Datum: the axis of the pin on which a hydraulic cylinder's closed end swings.

- Job: close the barrel, carry its force to the eye on that pin, and let oil in.
- Eye: flat face 22 mm from the datum, with an M8 × 1 thread 11.5 mm deep.
- Barrel: bore 20 mm, end face 49 mm from the datum. Measured from that end: plain nose of 22.7 mm diameter up to 3.3 mm, thread M24 × 1 from 4 to 10 mm, and an O-ring seat of 24.8 mm diameter from 13 to 18.5 mm. O-ring 24.5 × 1.5.
- Hose fitting: M8 × 1, 14 mm across, reaching 5.5 mm in. Depending on where the cylinder sits, it must point to any of three sides, 90° apart.
- Pressure: 210 bar, 250 bar at most; 4.2 kN of pull on the eye at every step, 5.0 kN at most.
- A year's need: 12.

Making one cap for every position saves variants at 12 a year, so it has three ports. One takes the hose and two are plugged. Each has a milled flat, 13 mm from the axis and 15 mm long, for the fitting to seal on.

The body is turned from 42CrMo4, 30 mm across. Its stud is pulled at every step: 5.0 kN at most puts 147 MPa on the 6.6 mm run-out groove, so the groove's corners are rounded to R0.5.

The barrel screws in until it butts on the floor, which fixes the length. An O-ring groove of 27.1 mm lies near the mouth and squeezes the cord by 23 %. The wall there is 1.45 mm, and 250 bar loads it with 25 × 27.1 / (2 × 1.45) = 234 MPa. A 10 mm bore leads from the floor to the ports, 37 mm from the pin.

The part in FreeCAD (millimetres):

```python
"""Base cap. Three ports, so that one cap serves every place: one takes the elbow, two are plugged."""

import math
import FreeCAD as App
import Part
from FreeCAD import Vector

FINE = 1  # pitch of the fine oil threads
DRILL_POINT = 140
LEAD_IN = 0.5
HEAD_D = 30
EYE_TOP = 22
BASE_FLOOR, BASE_PORT, STUD = 49, 37, 10
SOCKET, SOCKET_THREAD, BARREL_THREAD, BARREL_NOSE = 18, 15, 24, 22.7  # the barrel screws into base cap and gland until it butts on their floors
MOUTH_D = 24.9
MOUTH_L = 7
GROOVE_D = 27.1
GROOVE_W = 2
GROOVE_AT = 3.5
PORT, PORT_FLAT, PORT_FLAT_L, PORT_DEPTH = 8, 13, 15, 7.5  # ports M8 x 1


def turned(*points):
    """Revolves a profile of (diameter, z) about z."""
    corners = [Vector(d / 2, 0, z) for d, z in points]
    section = Part.Face(Part.makePolygon(corners + corners[:1]))
    return section.revolve(Vector(0, 0, 0), Vector(0, 0, 1), 360)


def hole(top, *profile):
    """The tool for a hole down from a height, of a profile of (diameter, depth)."""
    return turned(*[(d, top - depth) for d, depth in profile])


RELIEF = 2  # length of a thread's run-out groove
STUD_NECK = 6.6
NECK_R = 0.5


def round_necks(part):
    """Rounds both corners of the stud's run-out groove."""
    necks = [e for e in part.Edges
             if isinstance(e.Curve, Part.Circle)
             and math.isclose(e.Curve.Radius, STUD_NECK / 2, abs_tol=1e-6)
             and e.Curve.Center.z > EYE_TOP - RELIEF - 0.01]
    return part.makeFillet(NECK_R, necks)


def barrel_socket(top):
    groove = [(MOUTH_D, GROOVE_AT - GROOVE_W / 2), (GROOVE_D, GROOVE_AT - GROOVE_W / 2),
              (GROOVE_D, GROOVE_AT + GROOVE_W / 2), (MOUTH_D, GROOVE_AT + GROOVE_W / 2)]
    return hole(top, (0, 0), (MOUTH_D + 2 * LEAD_IN, 0), (MOUTH_D, LEAD_IN), *groove, (MOUTH_D, MOUTH_L),
                (BARREL_THREAD, MOUTH_L), (BARREL_THREAD, SOCKET_THREAD), (BARREL_THREAD - FINE, SOCKET_THREAD),
                (BARREL_NOSE + 0.06, SOCKET_THREAD + 1), (BARREL_NOSE + 0.06, SOCKET), (0, SOCKET))


def drill(top, d, depth):
    point = d / 2 / math.tan(math.radians(DRILL_POINT / 2))
    return hole(top, (0, 0), (d, 0), (d, depth), (0, depth + point))


top, tip = BASE_FLOOR + SOCKET, EYE_TOP - STUD
head = [(HEAD_D - 2, EYE_TOP), (HEAD_D, EYE_TOP + 1), (HEAD_D, top - 1), (HEAD_D - 2, top)]
cap = turned((0, tip), (6.6, tip), (8, tip + 0.7), (8, EYE_TOP - RELIEF), (STUD_NECK, EYE_TOP - RELIEF), (STUD_NECK, EYE_TOP), *head, (0, top))
cap = round_necks(cap)
cap = cap.cut(barrel_socket(top))
cap = cap.cut(drill(BASE_FLOOR, 10, BASE_FLOOR - BASE_PORT + 5))

out = Vector(1, 0, 0)
flat = Part.makeBox(HEAD_D - PORT_FLAT, 20, PORT_FLAT_L, Vector(PORT_FLAT, -10, BASE_PORT - PORT_FLAT_L / 2))
thread = Part.makeCylinder(PORT / 2, PORT_DEPTH, Vector(PORT_FLAT - PORT_DEPTH, 0, BASE_PORT), out)
core = Part.makeCylinder((PORT - FINE) / 2, PORT_FLAT, Vector(0, 0, BASE_PORT), out)
for turn in (0, -90, 180):
    for tool in (flat, thread, core):
        cap = cap.cut(tool.rotated(Vector(0, 0, 0), Vector(0, 0, 1), turn))

result = cap
Part.show(result)
```
